A small roller steadies each end of a pool vacuum that rocks on two larger wheels.

- Pin: 4 mm stainless, fixed in a fork; its axis is the datum and lies 16.5 mm above the pool floor when the robot is level.
- The roller must then hang about 0.5 mm clear of the floor, so that only the leading end touches.
- Fork: legs 12.6 mm apart at the pin; crown 17.4 mm above the pin.
- The fork may be set up to 6° off the way of travel.
- Load: up to 31 N, if the full robot is set down on one end.
- Speed: about 100 rpm.
- It runs on a soft vinyl liner, which it mustn't mark, in chlorinated water at 5 to 35 °C.
- Quantity: 80,000 a year.

A radius of 16 mm gives the 0.5 mm of clearance. TPU is soft enough for a vinyl liner and still holds a bearing bore: 31 N on 4 × 12 mm is 0.65 MPa. It must be a polyether grade, as polyester TPU slowly breaks down in warm water.

The tread is one round arc, 16 mm in radius at the middle and 13.8 mm at the sides. No sharp edge meets the liner when the fork is set at an angle. The arc also gives the mould its draft, so the roller parts in its middle plane and both halves draw freely.

A 2.6 mm web with four 1.8 mm spokes on each side joins rim and hub, which avoids a thick lump of TPU between them. The rim is 13 mm in radius inside, which leaves it 3.3 mm deep in the middle. With 10 mm it would itself be such a lump, 6.3 mm deep and 12 mm wide, which cools slowly and can sink or hold voids. The hub is 12 mm wide and leaves 0.3 mm to each fork leg. Its bore is 4.15 mm, for free running on the 4 mm pin with water as the only lubricant.

CAD program (FreeCAD, mm):

```python
"""Roller. Axis along Z. A round tread on a web with four spokes."""

from math import radians, tan
import FreeCAD as App
import Part
from FreeCAD import Vector

DRAFT = 1  # degrees: of the spokes
LEAD_IN = 0.4
ROLLER_R = 16
ROLLER_W = 12
ROLLER_PIN_D = 4
ROLLER_PLAY = 0.15


def slope(angle):
    return tan(radians(angle))


def rib(x0, x1, y0, y1, root, tip, draft):
    """A rib along Z with these sizes at its root, drafted toward its tip."""
    inset = abs(tip - root) * slope(draft)

    def outline(z, i):
        return Part.makePolygon([
            Vector(x0 + i, y0 + i, z),
            Vector(x1 - i, y0 + i, z),
            Vector(x1 - i, y1 - i, z),
            Vector(x0 + i, y1 - i, z),
            Vector(x0 + i, y0 + i, z),
        ])

    return Part.makeLoft([outline(root, 0), outline(tip, inset)], True, True)


half, rim_r, hub_r = ROLLER_W / 2, 13, 4.2  # rim_r: inside of the rim, which keeps it 3.3 deep in the middle
bore_r = (ROLLER_PIN_D + ROLLER_PLAY) / 2

# Half section in the XZ plane, with the bore and its lead-in chamfers
start, end = Vector(rim_r + 0.8, 0, -half), Vector(rim_r + 0.8, 0, half)
tread = Part.Arc(start, Vector(ROLLER_R, 0, 0), end)
side = [
    (rim_r, half),
    (rim_r - 0.3, 1.3),
    (hub_r + 0.2, 1.3),
    (hub_r, half),
    (bore_r + LEAD_IN, half),
    (bore_r, half - LEAD_IN),
]
outline = side + [(r, -z) for r, z in side[::-1]]
polyline = Part.makePolygon([end] + [Vector(r, 0, z) for r, z in outline] + [start])
section = Part.Face(Part.Wire([tread.toShape()] + polyline.Edges))
roller = section.revolve(Vector(0, 0, 0), Vector(0, 0, 1), 360)

spokes = []
for z in (half - 1, 1 - half):
    spoke = rib(hub_r - 0.5, rim_r + 0.7, -0.9, 0.9, 0, z, DRAFT)
    for angle in (0, 90, 180, 270):
        spokes.append(spoke.rotated(Vector(0, 0, 0), Vector(0, 0, 1), angle))
roller = roller.multiFuse(spokes).removeSplitter()

result = roller
Part.show(result)
```
